In the chassis of an indoor delivery robot, an upright wall across the front of the battery bay ties the base plate, two side walls and the deck together, and carries the motor driver. Measured from the middle of its foot, on its rear face: the 5 mm base plate has a slot 20.2 mm long for it; the side walls, 2 mm thick and centred at ±69 mm, butt against it with 20 mm tabs at heights 40 and 210; the deck lies at 262.5 and is held by M6 screws from above at ±80, 16 mm ahead; the 450 g driver sits on the front face with four M4 screws, 60 mm apart across and 140 up, centred at height 125. Box and cargo press on its top with up to 228 N, indoors, and 200 are needed a year.

Strength is no issue here: 228 N on a 192 x 2 mm edge is 0.6 MPa. The wall has to locate its neighbours and give them threads, so it is 2 mm mild steel, laser cut with one bend, and welded in.

A tab 20 mm wide and 4 mm deep drops into the base plate's slot and stops 1 mm short of its underside. Four slots of 2.2 x 20.2 mm take the side walls' tabs with 0.2 mm of play, so the frame stands square before welding.

The top is bent forward into a 26 mm flange. Its two 8.7 mm holes take pressed-in M6 nuts for the deck, 16 mm from the rear face, which leaves the nut bodies clear of the bend. Four 5.4 mm holes take M4 nuts pressed in from behind, so the driver can be changed from the front alone.

CAD program (build123d, mm):

```python
"""Front bulkhead."""

from build123d import *

WALL = 3  # of the plastic band that lies on the deck; this part is SHEET_T thick
FOOT_Z = 80
BAND_TOP = 348
BOTTOM_T = 5
SHEET_T = 2
DECK_T = 2.5
TAB, TAB_PLAY, TAB_Z = 20, 0.2, (40, 210)  # the frame's pieces are plugged together for welding
DECK_TOP = BAND_TOP - WALL
FRAME_H = DECK_TOP - DECK_T - FOOT_Z
FLANGE = 26
FRONT_HALF = 96
SIDE_Y = 68
FRONT_NUT = 80
NUT_IN = 16
DRIVER_Z = 205
DRIVER_HOLES = (60, 140)
CLINCH = {3: (4.2, 6.3, 1.5), 4: (5.4, 7.9, 2), 6: (8.7, 11, 4)}  # shank, body, height
SIDES = (-1, 1)


def grid(length, width, x=0, y=0):
    return [(x + a * length / 2, y + b * width / 2) for a in SIDES for b in SIDES]


def polygon(points, radius=0):
    face = Face(Wire.make_polygon(points))
    face = face.fillet_2d(radius, face.vertices()) if radius else face
    return face if face.normal_at().Z > 0 else -face


def bent(path, t, radius=None):
    """Section of a bent sheet: path is one face's corners, the metal lies to its left; radius is inside, t if left out."""
    radius, points = radius or t, [Vector(p) for p in path]
    ways = [(b - a).normalized() for a, b in zip(points, points[1:])]
    lefts = [Vector(-w.Y, w.X) for w in ways]
    mitres = [lefts[0], *((a + b) / (1 + a.dot(b)) for a, b in zip(lefts, lefts[1:])), lefts[-1]]
    others = [p + m * t for p, m in zip(points, mitres)]
    face = polygon(points + others[::-1])
    for k in range(1, len(points) - 1):
        turns_left = ways[k - 1].cross(ways[k]).Z > 0
        for corner, outer in ((points[k], turns_left), (others[k], not turns_left)):
            face = face.fillet_2d(radius + t * outer, [face.vertices().sort_by_distance(corner)[0]])
    return face if face.normal_at().Z > 0 else -face


def cut_holes(plane, points, d, depth=None):
    """Holes in the part being built: through all, or depth to each side of the plane."""
    with Locations(*[plane * Pos(*p) for p in points]):
        Cylinder(d / 2, 2 * (depth or 1000), mode=Mode.SUBTRACT)


def flanged_wall(length, nuts):
    """An upright wall along x; its top flange points to +y and carries two of the deck's nuts."""
    with BuildPart() as wall:
        with BuildSketch(Plane.YZ):
            add(bent([(FLANGE, FRAME_H), (0, FRAME_H), (0, 0)], SHEET_T))
        extrude(amount=length / 2, both=True)
        cut_holes(Plane.XY, [(s * nuts, NUT_IN) for s in SIDES], CLINCH[6][0])
    return wall.part


def bulkhead(half, nuts):
    """A wall with a tab for the bottom plate, and slots for the side walls."""
    with BuildPart() as wall:
        add(flanged_wall(2 * half, nuts))
        Box(TAB, SHEET_T, BOTTOM_T - 1, align=(Align.CENTER, Align.MIN, Align.MAX))
        with Locations([(s * (SIDE_Y + SHEET_T / 2), 0, z) for s in SIDES for z in TAB_Z]):
            Box(SHEET_T + TAB_PLAY, 2 * SHEET_T, TAB + TAB_PLAY, mode=Mode.SUBTRACT)
    return wall.part


with BuildPart() as wall:
    add(bulkhead(FRONT_HALF, FRONT_NUT))
    cut_holes(Plane.XZ, grid(*DRIVER_HOLES, 0, DRIVER_Z - FOOT_Z), CLINCH[4][0], SHEET_T)

result = wall.part
```
